A robot's 125 g battery pack, 92 × 37.5 mm, must lie flat over its charger board without touching it, and this part goes between them. The datum is the middle of the pack's front face (x to the robot's left, z up): the board's face is 8.8 mm in front, in a box with 73 × 39 mm inside that is open at the top over x ±17, and pillars under the 1.6 mm board take 2 mm tapping screws at (12, −6.4), (31.7, −14.9), (−2.8, −15.2) and (−31.7, 14.9), and a plain pillar without a screw backs the board at (18.2, 15.6). The pack's two sockets, at x below −13 and z below 4, must stay within reach while the pack is out; the larger one's pins are at x −8, z −13.5 and −8.5. A flat loom of two 2.3 mm and two 1.1 mm wires comes in through the open top, loops down beside those pins and crosses x 12 at z −16.9 to −10.1, thick ones lowest, and the turning waist tugs at it, which its plugs must not feel. We need 2,000 a year.

Three jobs fall to one moulding: a bed for the pack, a lid for the board and a grip for the loom. ABS insulates, and injection moulding forms plate, tubes and ribs together.

The plate is 1.4 mm thick and follows the box with a little clearance. Its lower corner at the pack's sockets is left out as a hatch, and a tongue runs into the box's open top.

Four tubes stand on the board, so the screws that hold the cover also clamp the board to its pillars. Their floors are 1.6 mm; a 2 × 8 screw still has 4.8 mm in the pillar. A slim post holds the board down near its upper edge.

Beside the screw at x 12, two ribs press the loom on the board. They are stepped: 1.9 mm is left for the 2.3 mm wires and 0.95 mm for the 1.1 mm ones, so each size is pinched. Another rib keeps the loom's loop off the pack socket's pins.

CAD program (CadQuery, mm):

```python
"""Charger cover. The pack lies on it, apart from the charger board and the loom's loop; a hatch leaves the pack's own two sockets free.
Screwed down, it pinches the loom on the board, so that no pull reaches the plugs."""

import math
import cadquery as cq

WALL = 1.4  # the plate
CLEAR_D = 2.2
CUP_D = 6.8
WELL_D = 4.4
BUS_D = 1.1  # the loom's thin wires, AWG 24
BUS_PINCH = BUS_D - 0.15
GRIP_PITCH = 3.6
BATTERY_D, BATTERY_PINCH = 2.3, 1.9  # silicone wires of AWG 18, and what a grip leaves of them
LOOM_W = 2 * BATTERY_D + 2 * BUS_D  # across the waist, side by side: the battery's pair, and the pair for charging and its lamp
BATTERY_CASE = (112, 42, 5)
PEDESTAL_W = 76
LEAD_WAY = (34, 7)
CHARGER_SIZE = (70.4, 36.8, 1.6)
CHARGER_Y = -10.4
LOOM_CLAMP = (12, -6.4)  # the screw beside the ribs that pinch the loom
CHARGER_SCREWS, CHARGER_FOOT = [LOOM_CLAMP, (31.7, -14.9), (-2.8, -15.2), (-31.7, 14.9)], (18.2, 15.6)
CHARGER_PORTS = {"pack": (-8, -11), "sense": (-29.6, -1), "loom": (28, 15.6), "charge": (19.4, 5)}
CHARGER_HATCH = (-13, 4)  # the corner of the opening over the pack's two sockets
Y = cq.Vector(0, 1, 0)

CHARGER_FACE, CHARGER_FLOOR = CHARGER_Y + CHARGER_SIZE[2], 1.6
LOOM_Z = LOOM_CLAMP[1] - CUP_D / 2 - 0.25 - LOOM_W / 2  # the loom's middle under its clamp
HEIGHT = -CHARGER_FACE - WALL / 2  # of ribs and cups, from the middle of the plate


def rod(at, diameter, length, draft):
    """A round post along Y that widens with draft."""
    radius = diameter / 2
    return cq.Solid.makeCone(radius, radius + length * math.tan(math.radians(draft)), length, cq.Vector(*at), Y)


def rib(x, z0, z1):
    return (
        cq.Workplane("XZ", origin=(x, -WALL / 2, (z0 + z1) / 2))
        .rect(1.2, z1 - z0)
        .extrude(HEIGHT, taper=0.6)
    )


side, top, tongue = PEDESTAL_W / 2 - WALL - 0.7, BATTERY_CASE[1] / 2 - WALL - 0.3, LEAD_WAY[0] / 2 - 0.5  # with room for the gate at the side
plan = ((CHARGER_HATCH[0], -top, 1), (side, -top, 2.4), (side, top, 2.4), (tongue, top, 0), (tongue, BATTERY_CASE[1] / 2, 0.5), (-tongue, BATTERY_CASE[1] / 2, 0.5),
        (-tongue, top, 0), (-side, top, 2.4), (-side, CHARGER_HATCH[1], 1), (*CHARGER_HATCH, 3))
seats, low = [(x, CHARGER_FACE, z) for x, z in CHARGER_SCREWS], LOOM_Z - LOOM_W / 2

# the plate, each corner rounded by its radius
cover = cq.Workplane("XZ").polyline([(x, z) for x, z, _ in plan]).close().extrude(WALL)
for x, z, radius in plan:
    if radius:
        cover = cover.edges(cq.selectors.NearestToPointSelector((x, -WALL / 2, z))).fillet(radius)

# the ribs that pinch the loom, and the steps in them for its wires
for s in (1, -1):
    cover = cover.union(rib(LOOM_CLAMP[0] + s * GRIP_PITCH / 2, low - 1.3, LOOM_CLAMP[1]))
for width, gap in ((2 * BATTERY_D, BATTERY_PINCH), (LOOM_W + 0.2, BUS_PINCH)):
    cover = cover.cut(
        cq.Workplane("XZ", origin=(LOOM_CLAMP[0], CHARGER_FACE + gap, low + width / 2))
        .rect(2 * GRIP_PITCH, width)
        .extrude(gap)
    )

cover = cover.union(rib(CHARGER_PORTS["pack"][0] + 3, CHARGER_SCREWS[2][1], 1))  # keeps the loop off the pack's pins

# cups that carry the screws' seats down from the plate, and a foot
for at in seats:
    cover = cover.union(cq.Workplane(obj=rod(at, CUP_D, HEIGHT, 0.6)))
cover = cover.union(cq.Workplane(obj=rod((CHARGER_FOOT[0], CHARGER_FACE, CHARGER_FOOT[1]), 2.2, HEIGHT, 0.6)))

# the hollow of each cup and the hole in its floor
for x, y, z in seats:
    cover = cover.cut(cq.Workplane(obj=rod((x, y + CHARGER_FLOOR, z), WELL_D, 50, 0.6)))
    cover = cover.cut(cq.Workplane("ZX", origin=(x, y - 0.01, z)).circle(CLEAR_D / 2).extrude(CHARGER_FLOOR + 1))

result = cover
```
